We need the upper deck of a small camera quadcopter, 400 a year, first for fit trials and then for flight. It closes the frame and carries a strapped-on battery that can load it with 10 N. From the frame's centre, nose toward -x, it rests on M3 standoffs at (-49.4, ±10.5), (±22.7, ±9.3) and (49.3, ±7.5) mm. The battery lies over the middle four, so their 6 mm countersunk heads must be flush. The end screws sit in loose washers on top.

A camera pivots at x = -37.5, 10.7 mm below the deck's underside, and tilts up to 35°. Its lens is 14 mm across and reaches 14 mm ahead of the pivot, so it rises into the deck.

Routing from 2 mm sheet gives the outline, holes and countersinks in one setting. Trial decks are phenolic laminate; flight decks are carbon-epoxy.

Between the middle standoffs the windows leave at least 9.6 mm of laminate across the plate. The battery bends it to 10 x 45.4 / 4 / (9.6 x 2² / 6), about 18 MPa.

A flush M3 head needs a seat 6.4 mm across. At the rear middle screws its edge lies 12.5 mm from the centreline, but the tapering side is only 11.8 mm out. Small lobes push the edge out by 1.6 mm, so the seat doesn't break through.

The nose is a fork open to the front. At 35° the lens is 6.2 mm in half-width where it meets the underside, and the fork there only 5.4 mm. The plate is turned over and its flanks bevelled 1.5 mm at 45°, which clears the lens and keeps the prongs wide on top.

The model, in CadQuery:

```python
"""Top plate."""

import math
import cadquery as cq

FRONT_POST = (-49.4, 10.5)
MIDDLE_POST = (22.7, 9.3)
REAR_POST = (49.3, 7.5)
PLATE_T = 2
HEAD_D, HEAD_RIM = 6, 0.2
SCREW_HOLE = 3.2
SINK_D = HEAD_D + 2 * HEAD_RIM  # 90 degree seat that takes the head flush
NOSE_HALF, TAIL_HALF = 14.3, 10.9  # at the front and at the rear standoffs
NOSE_X, TAIL_X = -56.8, 55.5
NOSE_SHOULDER_X, NOSE_SHOULDER_R = -51, 11
TAIL_SHOULDER_X, TAIL_SHOULDER_R = 51.3, 7
PRONG_R = 0.6
TAIL_NOTCH = (47.8, 3.1, 2.6)
TAIL_KNEE = (52.3, 4.3, 5)
FORK_X, FORK_R = -37.6, 3  # root of the camera fork
FORK_KNEE = (-40.6, 4.3, 3)
FORK_MOUTH = (-50.3, 5.9, 11)
LENS_BEVEL, LENS_BEVEL_X = 1.5, (-49, -42.5)  # at 45 degrees under the fork's flanks, where the tilted lens rises into it
LENS_BEVEL_RUN = 2.5  # radius with which the bevel runs out at its ends
LOBE_RISE, LOBE_TOP, LOBE_FOOT, LOBE_R = 1.6, 6.6, 11.4, 1.5
WINDOW_X, WINDOW_PITCH, WINDOW_W, WINDOW_SLANT, WINDOW_R = -35.8, 9.8, 6.7, 48, 1.1
SPINE, RAIL = 3.2, 2.9
TOP_WINDOWS = (0, 2, 3, 4, 6, 7)
SEAT_R = 3.5  # laminate kept round each screw
SIDES = (-1, 1)
QUARTERS = [(sx, sy) for sx in SIDES for sy in SIDES]
END_POSTS = [(x, side * y) for x, y in (FRONT_POST, REAR_POST) for side in SIDES]
MIDDLE_POSTS = [(sx * MIDDLE_POST[0], sy * MIDDLE_POST[1]) for sx, sy in QUARTERS]


def tan(degrees):
    return math.tan(math.radians(degrees))


def profile(corners):
    """A closed outline through corners (x, y, radius), each rounded by its radius."""
    points = [cq.Vector(x, y) for x, y, _ in corners]
    blends = []
    for k, (_, _, radius) in enumerate(corners):
        here = points[k]
        back, ahead = (points[k - 1] - here).normalized(), (points[(k + 1) % len(points)] - here).normalized()
        half = back.getAngle(ahead) / 2
        run, sag = radius / math.tan(half), radius / math.sin(half) - radius
        blends.append((here + back * run, here + (back + ahead).normalized() * sag, here + ahead * run))
    outline = cq.Workplane("XY").moveTo(blends[-1][2].x, blends[-1][2].y)
    for start, middle, end in blends:
        outline = outline.lineTo(start.x, start.y).threePointArc((middle.x, middle.y), (end.x, end.y))
    return outline.close()


def both_sides(half):
    """The corners of one half, followed by their mirror images across the x axis."""
    return half + [(x, -y, radius) for x, y, radius in reversed(half) if y]


def edge_y(x):
    """Half the width of the tapering body at x."""
    return NOSE_HALF + (TAIL_HALF - NOSE_HALF) * (x - FRONT_POST[0]) / (REAR_POST[0] - FRONT_POST[0])


def on_edge(x, radius, rise=0):
    return (x, edge_y(x) + rise, radius)


NOSE_PRONG = [(NOSE_X, FRONT_POST[1], PRONG_R), on_edge(NOSE_SHOULDER_X, NOSE_SHOULDER_R)]
TAIL = [on_edge(TAIL_SHOULDER_X, TAIL_SHOULDER_R), (TAIL_X, REAR_POST[1], PRONG_R), TAIL_KNEE, TAIL_NOTCH]


def chevron(place, screws, width=WINDOW_W, radius=WINDOW_R):
    """A pair of slanted windows beside the spine, kept clear of the seats of screws."""
    x = WINDOW_X + place * WINDOW_PITCH
    outer = edge_y(x + WINDOW_PITCH) - RAIL
    lean = (outer - SPINE / 2) / tan(WINDOW_SLANT)
    corners = [(x, SPINE / 2), (x + width, SPINE / 2), (x + width + lean, outer), (x + lean, outer)]
    seats = cq.Workplane("XY").pushPoints(screws).circle(SEAT_R + radius).extrude(PLATE_T)
    return (
        cq.Workplane("XY")
        .polyline(corners)
        .close()
        .offset2D(-radius, "intersection")
        .extrude(PLATE_T)
        .cut(seats)
        .faces("<Z")
        .wires()
        .toPending()
        .offset2D(radius)
        .extrude(PLATE_T, combine=False)
        .mirror("XZ", union=True)
    )


def fork_flank(inset):
    """The ends of the lens bevel: on a line that lies inset from the fork's flank, inside the fork."""
    knee, mouth = cq.Vector(*FORK_KNEE[:2]), cq.Vector(*FORK_MOUTH[:2])
    along = (mouth - knee).normalized()
    return [knee + along * ((x - knee.x) / along.x) + cq.Vector(-along.y, along.x) * inset for x in LENS_BEVEL_X]


lobes = [on_edge(sx * MIDDLE_POST[0] + along / 2, LOBE_R, rise) for sx in SIDES
         for along, rise in ((-LOBE_FOOT, 0), (-LOBE_TOP, LOBE_RISE), (LOBE_TOP, LOBE_RISE), (LOBE_FOOT, 0))]
plate = profile(
    both_sides([(FORK_X, 0, FORK_R), FORK_KNEE, FORK_MOUTH, *NOSE_PRONG, *lobes, *TAIL])
).extrude(PLATE_T)
for place in TOP_WINDOWS:
    plate = plate.cut(chevron(place, MIDDLE_POSTS))
plate = (
    plate.faces(">Z")
    .workplane(origin=(0, 0, PLATE_T))
    .pushPoints(END_POSTS)
    .hole(SCREW_HOLE)
    .faces(">Z")
    .workplane(origin=(0, 0, PLATE_T))
    .pushPoints(MIDDLE_POSTS)
    .cskHole(SCREW_HOLE, SINK_D, 90)
)

start, end = fork_flank(LENS_BEVEL_RUN - LENS_BEVEL)
middle, run = (start + end) * 0.5, end - start
lens_bevel = (
    cq.Workplane("XY")
    .center(middle.x, middle.y)
    .slot2D(run.Length + 2 * LENS_BEVEL_RUN, 2 * LENS_BEVEL_RUN, math.degrees(math.atan2(run.y, run.x)))
    .extrude(PLATE_T, taper=45)
    .mirror("XZ", union=True)
)

result = plate.cut(lens_bevel)
```
